- A glowing amber mark on the forehead of a robot's helmet, lit from inside and read from the stalls.
- Datum: the neck's upright axis; x across, y back, z up.
- Helmet skin: half width 74.5 at z = 69, 66 at 103, 48.5 at 125, 27 at 138, closing at 143. Each level is an ellipse 1.23 times as deep as wide, with its middle at y = 0.15 z - 18.
- The shell is 3 mm thick at the crown and about 3.5 mm just above the visor. At least 1.4 mm must remain behind the mark.
- Light comes through slits 1.8 mm wide on both sides: x = ±5.1 to ±4.4 over z = 88 to 95, and ±3.3 to ±1.9 over z = 101 to 108.
- Keep clear of the visor, whose top is at z = 80, of other lit lines from x = ±16 outward, and of the shell's rear joint at y = -6.
- Ten a year; no screws may show.

The slits run toward each other as they climb, so the mark follows them: two bands, 4 mm wide, that meet near z = 111 and part again toward the crown. Where they meet they overlap, which makes one piece to place and glue instead of two.

It has to follow a skin that curves both ways. I print it in amber resin, which passes light and needs no mould for ten a year.

The bands are 2.1 mm thick at the upper ends and about 2.5 mm at the lower ones, because the stretch that makes the helmet deeper than wide thickens shell and bands alike: 1.5 to 1.8 mm lies in the shell and 0.6 to 0.7 mm stands proud, so the edges catch light too. With 0.05 mm of glue, 1.4 mm of shell remains behind the upper ends and 1.7 mm behind the lower ones. There is 0.3 mm of play along the sides.

At 4 mm the bands cover the 1.8 mm slits by about 1 mm on each side, which hides the openings and gives the glue a land. The lower ends stop about 3 mm above the visor; the upper ones stop 24 mm ahead of the axis, well before the rear joint.

The model, in FreeCAD:

```python
"""Crown guide."""

import FreeCAD as App
import Part
from FreeCAD import Vector

SEAM = 0.3  # between a printed piece and what it meets
HELMET = [(43, -52), (56, -23), (66, 7), (72.5, 40), (74.5, 69), (66, 103), (48.5, 125), (27, 138), (0, 143)]  # half width, z
HELMET_LONG, HELMET_LEAN, HELMET_Y = 1.23, 0.15, -18  # depth over width, lean of the face and middle at z = 0
GUIDE_END = -24
INLAY = 1.5
GUIDE_WIDTH = 4
CROWN_GUIDE = [(5.5, 85), (4, 98), (1.2, 111), (3.5, 124), (6.5, 139)]
X, Y, Z = Vector(1, 0, 0), Vector(0, 1, 0), Vector(0, 0, 1)


def both(v):
    return (-v, v)


def spline(points):
    """Half of the egg's outline, from its foot to the crown."""
    curve = Part.BSplineCurve()
    curve.interpolate(Points=points, InitialTangent=Vector(0, 0.45, 1), FinalTangent=-Y)
    return curve


def helmet(depth=0):
    """The helmet's egg shape, or the one that lies this deep under its skin; the depth is taken before the stretch from front to back."""
    outer = spline([Vector(0, r, z) for r, z in HELMET])
    edge = outer.toShape()
    length = outer.length()
    params = [outer.parameterAtDistance(length * k / 12, outer.FirstParameter) for k in range(13)]
    points = [edge.valueAt(u) + X.cross(edge.tangentAt(u)) * depth for u in params]
    points[-1] = Vector(0, 0, points[-1].z)
    closing = Part.makePolygon([points[-1], Vector(0, 0, points[0].z), points[0]])
    profile = Part.Face(Part.Wire([spline(points).toShape()] + closing.Edges))
    egg = Part.makeSolid(profile.revolve(Vector(0, 0, 0), Z, 360).Shells[0])
    return egg.transformGeometry(App.Matrix(
        1, 0, 0, 0,
        0, HELMET_LONG, HELMET_LEAN, HELMET_Y,
        0, 0, 1, 0,
        0, 0, 0, 1))


def ribbon(line, width):
    """Outline of a band along a line."""
    points = [Vector(x, y, 0) for x, y in line]
    ways = [(b - a).normalize() for a, b in zip(points, points[1:])]
    out = [(Z.cross(a) + Z.cross(b)) * (width / 2 / (1 + a.dot(b))) for a, b in zip(ways[:1] + ways, ways + ways[-1:])]
    ends = [p + w * (width / 2) for p, w in ((points[0], -ways[0]), (points[-1], ways[-1]))]
    points = [ends[0], *points[1:-1], ends[1]]
    return [(q.x, q.y) for q in [p - o for p, o in zip(points, out)] + [p + o for p, o in zip(points, out)][::-1]]


def face_prism(outlines, back=GUIDE_END):
    """Outlines as seen from the front, drawn through the face."""
    prisms = []
    for outline in outlines:
        points = [Vector(x, back, z) for x, z in outline]
        prisms.append(Part.Face(Part.makePolygon(points + points[:1])).extrude(Vector(0, -120, 0)))
    return prisms[0].multiFuse(prisms[1:]).removeSplitter()


def guide_outlines(line, width, sides=both(1)):
    return [ribbon([(s * x, z) for x, z in line], width) for s in sides]


outlines = guide_outlines(CROWN_GUIDE, GUIDE_WIDTH)
proud = 0.6
back = GUIDE_END - SEAM

result = face_prism(outlines, back).common(helmet(-proud)).cut(helmet(INLAY))
Part.show(result)
```
